This cover closes a servo's gear room, holds the upper shaft ends and mounts the servo on its machine. Heights z are from the servo's base, x from its middle; all axes lie on y = 0; mm.
- Body below: 40 x 20, R2, top at z 26.5, with a spigot 37.4 x 17.4, corners cut 5 x 45° and rounded R3.2, 1.5 high, and a 0.6 cord ring round it. M2x14 screws, heads 3.4 x 2, at x ±17.8, y ±7.8.
- Machine plate: top at z 28.7, cut-out 41 x 20.5, cushions for 4.3 holes at x ±24, y ±4.75.
- Bearing 6 x 13 x 3.5 at x 10, underside z 35.6: 700 N at stall.
- Bushes with 0.4 flanges, faces at z 35.5: 4 x 2.8, flange 5, at x -0.75, 430 N; 3.5 x 2.4, flange 4.5, at x -9.45, 170 N.
- Gears turn below z 35.45, the widest 17.1 across at x 10.
- Shaft 6, with a 0.8 cord ring above the bearing; horn from z 42.3.
- Hosed down; IP67. 5,000 yearly.

Three shafts run in this cover, so their seats must be true to each other and to the spigot. I mill it from 6061-T6 aluminium, with the seats, gear room and gland all cut from below, and anodise it with masking.

The gear room is 37.44 x 17.44 mm. It fits the spigot with 0.02 mm play and clears the widest gear by 0.17 mm. The walls are 1.28 mm.

The flat top at z 38.5 leaves 2.9 mm over the gear room, too little for a 3.5 mm bearing. A raised panel to z 39.6 gives the depth over all three seats without thickening the whole roof. A 12 mm boss to z 41 holds the shaft ring in a 7.3 mm gland.

The ears are one with the cover, 2.4 mm thick and 54 mm over all. Their 4.3 mm holes open to the ends through 3.1 mm slots. The case screws pass outside the seal, so they need none of their own.

The part in CadQuery (millimetres):

```python
"""Top cover."""

import math

import cadquery as cq

case_l, case_w, case_r = 40, 20, 2
high_seam = 26.5
top_z = 38.5
panel_z = 39.6
boss_z = 41
top_chamfer = 0.35
step_chamfer = 0.3
lead_in = 0.2
output_x = 10
panel_end, panel_w, panel_r, boss_d = -15.2, 15.8, 3.5, 12
ear_l, ear_z, ear_t = 54, 28.7, 2.4
mount_x, mount_y, mount_d, mount_slot, mount_r = 48, 9.5, 4.3, 3.1, 0.3  # standard servo mount
screw_x, screw_y = 17.8, 7.8
screw_hole = 2.2
screw_cbore = 3.6
top_screw_z = 36.6
lip_l, lip_w, lip_cut, lip_r = 37.4, 17.4, 5, 3.2
spigot_play = 0.02
gland_w = 0.75
gland_h = 0.5


def pitch_r(module, teeth):
    return module * teeth / 2


# Gears: module, teeth
first_pinion, second_wheel = (0.3, 12), (0.3, 46)
third_pinion, output_gear = (0.5, 10), (0.5, 33)
centre_x = output_x - pitch_r(*output_gear) - pitch_r(*third_pinion)
second_x = centre_x - pitch_r(*second_wheel) - pitch_r(*first_pinion)
pin_bush_bore = 2
head_bush_bore = 2.5
bush_wall, bush_flange_w, bush_flange_h, bush_proud, flange_play = 0.75, 0.5, 0.4, 0.1, 0.1
gear_room_z = 35.6
bush_seat_l, bush_pilot_l, bush_lead_in, ream_stock = 2.8, 3.3, 0.15, 0.2
bearing_d, bearing_width, outer_ring_bore = 13, 3.5, 11.2
seat_fit = 0.01
seat_relief = 0.15
shaft_gland_d = 7.3
shaft_gland_z = 40.2
shaft_hole = 6.2


def level(z, x=0):
    return cq.Workplane("XY", origin=(x, 0, z))


def seam_block(height, grow=0):
    """The outside of the body's spigot, or a line that far outside it, up from the seam."""
    return (
        level(high_seam)
        .rect(lip_l + 2 * grow, lip_w + 2 * grow)
        .extrude(height)
        .edges("|Z")
        .chamfer(lip_cut + grow * (2 - math.sqrt(2)))
        .edges("|Z")
        .fillet(lip_r + grow)
    )


def turned_bore(x, points):
    """A stepped bore up from the gear room's ceiling, from its (radius, height) points."""
    return (
        cq.Workplane("XZ", origin=(x, 0, gear_room_z))
        .polyline([(0, 0), *points, (0, points[-1][1])])
        .close()
        .revolve(360, (0, 0), (0, 1))
    )


def bush_seat(x, bore):
    """The reamed seat of a bush, the recess for its flange and the pilot hole."""
    r = bore / 2 + bush_wall
    recess_r = r + bush_flange_w + flange_play / 2
    recess_h = bush_flange_h - bush_proud
    pilot_r = r - ream_stock / 2
    return turned_bore(x, [
        (recess_r, 0),
        (recess_r, recess_h),
        (r + bush_lead_in, recess_h),
        (r, recess_h + bush_lead_in),
        (r, bush_seat_l),
        (pilot_r, bush_seat_l),
        (pilot_r, bush_pilot_l),
    ])


ears = (
    level(ear_z)
    .rect(ear_l, case_w)
    .extrude(ear_t)
    .edges("|Z")
    .fillet(case_r)
    .cut(level(ear_z).rarray(mount_x, mount_y, 2, 2).circle(mount_d / 2).extrude(ear_t))
    .cut(level(ear_z).rarray(ear_l, mount_y, 2, 2).rect(ear_l - mount_x, mount_slot).extrude(ear_t))
    .edges("|Z")
    .filter(
        lambda e: abs(e.Center().x) > ear_l / 2 - mount_r
        and abs(e.Center().y) < case_w / 2 - case_r - mount_r
    )
    .fillet(mount_r)
)

panel = (
    level(top_z)
    .moveTo(output_x, -panel_w / 2)
    .threePointArc((output_x + panel_w / 2, 0), (output_x, panel_w / 2))
    .lineTo(panel_end, panel_w / 2)
    .lineTo(panel_end, -panel_w / 2)
    .close()
    .extrude(panel_z - top_z)
    .edges("|Z and <X")
    .fillet(panel_r)
    .faces(">Z")
    .edges()
    .chamfer(step_chamfer)
)

boss = (
    level(panel_z, output_x)
    .circle(boss_d / 2)
    .extrude(boss_z - panel_z)
    .faces(">Z")
    .edges()
    .chamfer(step_chamfer)
)

cover = (
    level(high_seam)
    .rect(case_l, case_w)
    .extrude(top_z - high_seam)
    .edges("|Z")
    .fillet(case_r)
    .faces(">Z")
    .edges()
    .chamfer(top_chamfer)
    .union(ears)
    .union(panel)
    .union(boss)
    .copyWorkplane(level(top_z))
    .rarray(2 * screw_x, 2 * screw_y, 2, 2)
    .cboreHole(screw_hole, screw_cbore, top_z - top_screw_z)
)

# Seal gland, gear room, seats for bushes, bearing and shaft ring
seat_r = (bearing_d - seat_fit) / 2
relief_h = bearing_width + seat_relief
shaft_bore = turned_bore(output_x, [
    (seat_r + lead_in, 0),
    (seat_r, lead_in),
    (seat_r, bearing_width),
    (outer_ring_bore / 2, bearing_width),
    (outer_ring_bore / 2, relief_h),
    (shaft_gland_d / 2, relief_h),
    (shaft_gland_d / 2, shaft_gland_z - gear_room_z),
    (shaft_hole / 2, shaft_gland_z - gear_room_z),
    (shaft_hole / 2, boss_z - gear_room_z),
])

result = (
    cover
    .cut(seam_block(gland_h, gland_w))
    .cut(seam_block(gear_room_z - high_seam, spigot_play))
    .cut(bush_seat(centre_x, head_bush_bore))
    .cut(bush_seat(second_x, pin_bush_bore))
    .cut(shaft_bore)
)
```
